Each of two hatches on a model aircraft snaps shut when pressed down, and opens by finger. This is the sliding piece that does it. x is aft of the hatch's rear edge, z up from the face where the catch case is glued, in mm.

- Track in the case: 6.4 wide, z -5.5 to -1.5, x -59.5 to -13.5. Its rear wall has a notch 3.4 wide, as high as the track.
- Slot above the track: 3.6 wide, x -33.5 to -15.
- Spring: 3.4 outside, 2.7 inside, 13 long when shut, against the track's front end; 1.6 N shut, 3.9 N after 4.5 of travel.
- Fixed keeper: front edge at x -5.5, underside at z -0.9, top at z 2.1. From z -0.3 up, the front edge is bevelled 25° from the vertical and leans aft.
- The hatch's skin lies up to 16 above the glue face.
- Travel 4.5, with a stop at both ends. No lubricant; dust.
- 20,000 a year.

It slides dry on plastic and must not stick with only 1.6 N behind it, so I mould it in acetal.

The body is 6 x 3.6 mm and guided over 33 mm, which keeps a push on the tall tab from jamming it. A 3 mm blade passes the notch and reaches 3 mm under the keeper, with 0.8 mm of air above. The wider body stops against the notch's wall.

Under the blade is a ramp 25° from the vertical. Pressing the hatch down drives it along the keeper's edge and pushes the bolt back the 3 mm it needs; the ramp runs 4.2 mm, so its foot starts clear of that edge. A 1 mm chamfer on top leads it in underneath.

A 2.2 mm pin guides the spring, and its end meets the case after 4.5 mm. The tab is 12 mm long and rises to z 24.5, at least 8 mm above the skin, with a dimple on each face. The mould parts on the middle plane.

CAD program (CadQuery, mm):

```python
"""Catch bolt."""

import math
import cadquery as cq

CATCH_TAB_X, CATCH_TAB_L, CATCH_TAB_T, CATCH_TAB_H = -22, 12, 3, 24.5
CATCH_CASE_X, CATCH_WALL, CATCH_BOLT = (-61, -12), 1.5, (6, 3.6)
CATCH_PLAY, CATCH_TIP, CATCH_TRAVEL = 0.2, -2.5, 4.5
CATCH_RAMP, CATCH_RAMP_ANGLE, CATCH_CHAMFER = 4.2, 25, 1  # the ramp's run, and its angle from the vertical
SPRING_FITTED = 13
BOLT_TOP = -CATCH_WALL - CATCH_PLAY


def tan(angle):
    return math.tan(math.radians(angle))


CATCH_INSIDE = (CATCH_CASE_X[0] + CATCH_WALL, CATCH_CASE_X[1] - CATCH_WALL)
CATCH_AXIS = BOLT_TOP - CATCH_BOLT[1] / 2

top, bottom = BOLT_TOP, BOLT_TOP - CATCH_BOLT[1]
front = CATCH_INSIDE[0] + SPRING_FITTED
x0, x1 = CATCH_TAB_X - CATCH_TAB_L / 2, CATCH_TAB_X + CATCH_TAB_L / 2
heel, point = CATCH_TIP - CATCH_RAMP - 0.6, top - CATCH_CHAMFER - 0.3
foot = point - CATCH_RAMP / tan(CATCH_RAMP_ANGLE)
nose = [(heel, bottom), (heel, foot), (CATCH_TIP - CATCH_RAMP, foot), (CATCH_TIP, point), (CATCH_TIP, top - CATCH_CHAMFER), (CATCH_TIP - CATCH_CHAMFER, top)]
side = [(front, bottom), *nose, (x1, top), (x1, CATCH_TAB_H), (x0, CATCH_TAB_H), (x0, top), (front, top)]
corners = [(heel, bottom, 0.4), (x1, top, 0.6), (x1, CATCH_TAB_H, 2.5), (x0, CATCH_TAB_H, 2.5), (x0, top, 0.6)]

# the nose's ramp rides down the keeper's bevel, and its chamfer leads it in underneath
bolt = cq.Workplane("XZ").polyline(side).close().extrude(CATCH_TAB_T / 2, both=True)
for x, z, radius in corners:
    bolt = bolt.edges(cq.selectors.NearestToPointSelector((x, 0, z))).fillet(radius)

body = (
    cq.Workplane("XZ")
    .center((front + CATCH_INSIDE[1]) / 2, CATCH_AXIS)
    .rect(CATCH_INSIDE[1] - front, CATCH_BOLT[1])
    .extrude(CATCH_BOLT[0] / 2, both=True, taper=0.6)
)
bolt = bolt.union(body)

# finger dimple
dimple = (
    cq.Workplane("XZ")
    .workplane(offset=CATCH_TAB_T / 2 - 0.6)
    .center(CATCH_TAB_X, CATCH_TAB_H - 5)
    .rect(6, 4)
    .extrude(0.6)
    .edges("|Y")
    .fillet(1)
)
bolt = bolt.cut(dimple).cut(dimple.mirror("XZ"))

# guides the spring, and is the stop
stop = CATCH_INSIDE[0] + CATCH_TRAVEL
rod = cq.Workplane("YZ", origin=(stop, 0, CATCH_AXIS)).circle(2.2 / 2).extrude(front + 1 - stop)

result = bolt.union(rod)
```
